- Two equal gears make a gripper's fingers open and close together. One is driven by a servo.
- The finger pivots are 36 mm apart. Each finger turns 35°.
- Below each gear: a 20 mm horn with a 6 mm centre pin, 4 mm high, and two M3 threads 13 mm apart and at least 7.5 mm deep.
- On top: a finger 16 mm thick, with two 3.4 mm holes over the threads.
- With the gripper closed, both pairs of threads lie square to the line between the pivots.
- Torque passed on: 0.4 N m in use; 2.5 N m, the servo's whole stall torque, if only the undriven finger is caught.
- Outdoors, with dust and fruit juice; hardly any grease.
- 20 a year, all to one drawing.

Equal motion needs equal gears, so each has a 36 mm pitch circle: 24 teeth of module 1.5.

Two identical gears would normally meet tooth to tooth when their fingers are closed. Here the two screw holes are turned 3.75°, a quarter of the 15° tooth pitch, from a tooth's middle. With one gear facing the other, the two quarters add up to half a pitch and tooth meets gap. One drawing serves both sides, but both gears must lie the same way up: with one turned over, the quarters cancel and tooth meets tooth.

A stall with only the undriven finger caught puts 2.5 / 0.018 = 139 N on a tooth. At 8 mm width that bends it with about 34 MPa, so C45 needs no hardening. Blackening slows rust.

The width also suits the screws: M3 x 30, through 16 mm of finger and 8 mm of gear, leaves 6 mm in the horn. The 6 mm bore centres on the pin. The blank is turned and reamed, then hobbed.

CAD program (build123d, mm):

```python
"""Finger gear."""

import math
from typing import NamedTuple
from build123d import *

X = (1, 0, 0)
Y = (0, 1, 0)
Z = (0, 0, 1)
CUT = Mode.SUBTRACT
PITCH = {3: 0.5, 4: 0.7, 5: 0.8, 6: 1, 8: 1.25, 10: 1.5, 12: 1.75, 14: 2, 16: 2, 20: 2.5}  # ISO coarse threads
CORE = {3: 2.5, 4: 3.3, 5: 4.2, 6: 5, 8: 6.8, 10: 8.5, 12: 10.2, 14: 12, 16: 14}  # tap drills
CLEAR = {3: 3.4, 4: 4.5, 5: 5.5, 6: 6.6, 8: 9, 10: 11, 12: 13.5, 14: 16, 16: 18, 20: 21}  # clearance drills
FIT = 0.04  # play of a spigot in its seat
LEAD = 0.5  # lead-in chamfer
SLOT_RUN = 2  # a dowel's slot is this much longer than wide


class Holes(NamedTuple):
    """A pattern of holes: their mouths, the way out of the face, diameter or thread, and depth.
    kind: drill (through), blind, tap (blind thread), nut (thread right through), ream (blind), slot (for a dowel), pocket (milled) or seat (milled to a fit, with a lead-in)."""
    at: list
    out: tuple
    d: float
    depth: float
    kind: str = "drill"
    passage: float = 0  # depth of a tap drill that goes on beyond its thread
    sink: float = 0  # diameter of a 90 degree countersink
    along: tuple = None  # the way that a slot runs


def facing(origin, out, along=None):
    return Plane(origin, x_dir=along or (Y if abs(out[0]) > 0.9 else X), z_dir=out)


def spaced(centre, out, pcd, n, start=0):
    """n points on a bolt circle."""
    return [tuple(facing(centre, out).from_local_coords(polar(pcd / 2, start + 360 * k / n))) for k in range(n)]


def polar(r, angle):
    return r * math.cos(math.radians(angle)), r * math.sin(math.radians(angle))


FINGER_MODULE = 1.5
FINGER_TEETH = 24
FINGER_GEAR_W = 8
HORN_BOLT = 6.5
FINGER_GEAR_HOLES = Holes(spaced((0, 0, FINGER_GEAR_W), Z, 2 * HORN_BOLT, 2, -90 / FINGER_TEETH), Z, CLEAR[3], FINGER_GEAR_W)


def disc(d, z0, z1, at=((0, 0),), plane=Plane.XY, mode=Mode.ADD):
    with Locations(*[plane.location * Pos(p[0], p[1], z0) for p in at]):
        Cylinder(d / 2, z1 - z0, align=(Align.CENTER, Align.CENTER, Align.MIN), mode=mode)


def dowel_slot(holes):
    with BuildSketch(facing(holes.at[0], holes.out, holes.along)) as sketch:
        SlotCenterToCenter(SLOT_RUN, holes.d + FIT)
    return sketch.sketch


def bore(*patterns):
    for holes in patterns:
        down = (Align.CENTER, Align.CENTER, Align.MAX)
        with Locations(*[facing(p, holes.out) for p in holes.at]):
            Cylinder(holes.d / 2, holes.depth, align=down, mode=CUT)
            if holes.kind == "tap":
                Cylinder(CORE[holes.d] / 2, holes.passage or holes.depth + 3 * PITCH[holes.d], align=down, mode=CUT)
            if holes.kind in ("ream", "slot"):
                Cylinder(holes.d / 2 - 0.1, holes.depth + 1, align=down, mode=CUT)
            if holes.kind == "seat":
                Cone(holes.d / 2, holes.d / 2 + LEAD, LEAD, align=down, mode=CUT)
            if holes.sink:
                Cone(holes.d / 2, holes.sink / 2, (holes.sink - holes.d) / 2, align=down, mode=CUT)
        if holes.kind == "slot":
            extrude(dowel_slot(holes), -holes.depth, mode=CUT)


def flank(module, teeth, backlash):
    """Radius and half angle along an involute flank of 20 degrees, from root to tip."""
    pitch, involute = module * teeth / 2, lambda a: math.tan(a) - a
    base, root = pitch * math.cos(math.radians(20)), pitch - 1.25 * module
    half = (math.pi * module / 2 - backlash) / (2 * pitch) + involute(math.radians(20))
    radii = [root + (2.25 * module) * k / 6 for k in range(7)]
    return [(r, math.degrees(half - involute(math.acos(min(base / r, 1))))) for r in radii]


def toothed(module, teeth, backlash=0.1):
    """The outline of a spur gear, with a tooth on +x."""
    side, step = flank(module, teeth, backlash), 360 / teeth
    foot = [(side[0][0], side[0][1] + math.degrees(0.18 * module / side[0][0])), *side[1:]]
    with BuildSketch() as sketch:
        with BuildLine():
            for k in range(teeth):
                up, down = ([polar(r, k * step + s * a) for r, a in foot] for s in (-1, 1))
                Spline(*up)
                Line(up[-1], down[-1])
                Spline(*down)
                Line(down[0], polar(foot[0][0], (k + 1) * step - foot[0][1]))
        make_face()
    return sketch.sketch


with BuildPart() as part:
    extrude(toothed(FINGER_MODULE, FINGER_TEETH), FINGER_GEAR_W)
    disc(6, 0, FINGER_GEAR_W, mode=CUT)
    bore(FINGER_GEAR_HOLES)

result = part.part
```
